Service platforms on a warehouse crane stand 5.3 and 12.6 m above the floor. Their railings need uprights.

- Each stands on a frame of 40 mm square bars and must not be wider than the bar.
- The handrail, a 40 mm square bar, ends against the post with its top 1,100 mm above the frame. Lower rails of the same size and a 100 mm toe board meet the post too, from one side or from two at right angles. One post in thirteen has no rails: the gate at the ladder shuts against it.
- Load: 300 N horizontally at the handrail, in any direction, with less than 30 mm of deflection.
- No sharp edge where hands pass.
- Indoors, painted with the platform.
- 260 a year.

Rails arrive from two directions and the load from any, so a square tube suits best: it is equally stiff both ways and gives each rail a flat face to weld to. At 40 × 40 mm it matches the frame and the rails, so all can come from one stock section.

With a 2 mm wall the section modulus is about 3,500 mm³. A force of 300 N at 1,080 mm gives 324,000/3,500 = 93 MPa, well below S235's yield. The top moves about 9 mm, against the 30 allowed.

The post is 1,100 mm long with both ends cut square, so its top is flush with the handrail's. The tube's rounded corners, 4 mm outside, are kind to hands. A top left as sawn would not be: its sharp 2 mm wall would lie level with the handrail, where hands pass. So that end is deburred to a radius of 0.5 mm inside and out and, after painting, closed with a plastic plug for 40 × 40 × 2 mm tube, whose head covers the edge. The weld across the handrail's top is ground flush before painting, so that the head lies flat. The post has no holes and no feet: sawing, deburring and the plug are the whole job, and the welds to frame and rails do the rest. At 260 a year that simplicity counts.

The part in FreeCAD (millimetres):

```python
"""Railing post."""

import FreeCAD as App
import Part
from FreeCAD import Vector

BAR = 40
RAILING_H = 1100


def prism(width, height, radius, length):
    """A bar along Z, centred on the axis, with its long edges rounded."""
    box = Part.makeBox(width, height, length, Vector(-width / 2, -height / 2, 0))
    return box.makeFillet(radius, [e for e in box.Edges if e.BoundBox.ZLength > length / 2])


def tube(width, height, wall, length):
    """EN 10219 hollow section along Z."""
    outer = prism(width, height, 2 * wall, length)
    inner = prism(width - 2 * wall, height - 2 * wall, wall, length)
    return outer.cut(inner)


length = RAILING_H

p = tube(BAR, BAR, 2, length)
top = [e for e in p.Edges if e.CenterOfMass.z > length - 0.01]
p = p.makeFillet(0.5, top)  # the top is deburred for hands; after painting, a plastic plug closes it

result = p
Part.show(result)
```
